A robot's cable bundle, 19 mm across, rises through the middle of its base joint. It needs a smooth lining that turns with the upper housing and keeps the joint's grease away from the cables.

Datum: the reducer's top face, z = 0, up positive, in mm. The upper housing sits on that face, which has a 31 opening for the lining. It has a recess 34 across and 3 deep, then a 30 bore from z = 3 to about 28, where the lining is to be held. Below, the reducer's hollow input spins round it with a 32 bore. At z = −85.5 to −78.5 a fixed lip seal for a 30 shaft must run on it. The base wall that holds the seal ends at z = −92, open to the motor room below.

Cable plugs of up to 20 × 13 are pulled through one by one. The joint swings ±170° at up to 222°/s. We need 400 a year.

The seal needs a smooth, rust-free track and the cables a smooth bore. One turned piece of stainless 304 tube gives both, but turning leaves a fine spiral that can carry grease past the lip. The track is therefore plunge-ground to Ra 0.2 to 0.8 µm after turning, from the lower taper up to z = −75, with no feed along the tube.

The outside is 30 mm, as the seal asks, and leaves 1 mm all round inside the spinning input. With 2 mm of wall the bore is 26 mm, so the 19 mm bundle has room to twist. The largest plugs, 23.9 mm from corner to corner, pass if they go first.

The tube runs from z = −89 to 26: past the seal, 3 mm short of the base wall's underside, and up to 2 mm below the top of the housing's bore. From z = 3 upward it is turned to 30.04 mm for a press fit. A collar of 33.6 mm fills the recess below the press seat. Once the housing is bolted down, the reducer's face traps that collar, so the tube can't drop even if the press fit loosens.

The lower end tapers over 3.4 mm to open the seal's lip, and both bore edges are chamfered for the cables. The taper starts at 27.5 mm, the most that a seal for a 30 mm shaft allows. The lip faces up toward the grease and the tube comes down on it, so a short taper from 28.8 mm, 1.3 mm too wide, could fold or cut it. The taper ends at z = −85.6, just below the seal. The bore's lower chamfer is only 0.3 mm, so that the end keeps a 0.45 mm rim.

CAD program (CadQuery, mm):

```python
"""J1 guide tube."""

import cadquery as cq

R1 = dict(flange=170, thick=28, pcd=148, screw=8, body=146, out=124, high=55, out_pcd=96, out_n=8, out_screw=8, dowel=8, bore=32, input=54, input_pcd=44, input_low=7)
SPIGOT = 3  # depth of the centring recesses
J1_MOTOR_Z = 143
J1_SEAT_Z = 180
TUBE_D = 30
TUBE_BORE = 26
TURRET_DECK_Z = 263

GUIDE_LOW, GUIDE_HIGH = J1_MOTOR_Z + 3 - J1_SEAT_Z - R1["high"], TURRET_DECK_Z - 2 - J1_SEAT_Z - R1["high"]


def guide_tube_profile():
    """Leads the harness through J1; pressed into the turret, and the track of the lip seal"""
    # The lower end tapers from 27.5 to open the seal's lip; from the taper to z = -75 the track is plunge-ground, Ra 0.2 to 0.8
    r, bore, collar = TUBE_D / 2, TUBE_BORE / 2, TUBE_D / 2 + 1.8
    return [(bore, GUIDE_LOW + 0.3), (bore + 0.3, GUIDE_LOW), (r - 1.25, GUIDE_LOW), (r, GUIDE_LOW + 3.4), (r, 0.2), (collar, 0.2), (collar, SPIGOT), (r + 0.02, SPIGOT), (r + 0.02, GUIDE_HIGH - 1.6), (r - 0.6, GUIDE_HIGH), (bore + 0.6, GUIDE_HIGH), (bore, GUIDE_HIGH - 0.6)]


result = (
    cq.Workplane("XZ")
    .polyline(guide_tube_profile())
    .close()
    .revolve(360, (0, 0, 0), (0, 1, 0))
)
```
